- Grips the tube that feeds filler wire to a laser weld, and lets the operator set the wire sideways across the seam.
- Datum: the wire's axis.
- The wire tube is Ø6, is pushed through, and must be free to slide and then lock.
- The support is an 8 mm thick plate, square to the adjustment, with a Ø6.2 hole. Its near face is 17 mm from the datum and its far face 25 mm.
- Adjustment: 4 mm each way across the seam, and any angle about the hole, held without play once set.
- Loads are small: the push of a 1.6 mm wire and the pull of its liner.
- Works beside the weld, in heat and spatter.
- One per robot, 300 robots a year.

Sideways setting and turning can share one threaded shank through the plate, clamped by a nut on each side. The shank is M6, to suit the 6.2 mm hole.

With 3 mm thin nuts, the 4 mm travel each way needs thread from 10 to 32 mm from the wire's axis. The shank is threaded from 9 to 34 mm, which covers it with a little over.

The head is Ø14 and 16 mm long, with a 6.1 mm cross hole for the wire tube and about 4 mm of metal either side. An M4 hole runs in from the free end to the cross hole. It has about 6 mm of thread, so a 6 mm set screw sits flush and locks the tube.

Head and shank are round on one axis: the part is turned and threaded from 6061 in two chuckings, then cross-drilled and tapped. The finish is anodised.

The model, in OpenSCAD:

```openscad
// Tip holder.

$fn = 96;
eps = 0.01;

GUIDE_BACK = 25;
TIP_SHANK = [-GUIDE_BACK - 9, -9];

tip = TIP_SHANK[0];
runout = TIP_SHANK[1];

shank_r = 3;
shank_chamfer = 0.7;
runout_r = 2.3;
head_r = 7;
head_top = 9;
head_chamfer = 0.5;

wire_hole_d = 6.1;
screw_hole_d = 4;
screw_hole_end = 2;

// Outline of (radius, z).
module half_section() {
    polygon([
        [0, tip],
        [shank_r - shank_chamfer, tip],
        [shank_r, tip + shank_chamfer],
        [shank_r, runout],
        [runout_r, runout],
        [runout_r, runout + 2],
        [head_r - head_chamfer, runout + 2],
        [head_r, runout + 2 + head_chamfer],
        [head_r, head_top - head_chamfer],
        [head_r - head_chamfer, head_top],
        [0, head_top]
    ]);
}

// two nuts on its M6 shank clamp the plate, and set the wire across the seam by 4 each way
module holder() {
    difference() {
        rotate_extrude() half_section();

        rotate([90, 0, 0])
            cylinder(d = wire_hole_d, h = 2 * (head_r + eps), center = true);

        translate([0, 0, screw_hole_end])
            cylinder(d = screw_hole_d, h = head_top - screw_hole_end + eps);
    }
}

holder();
```
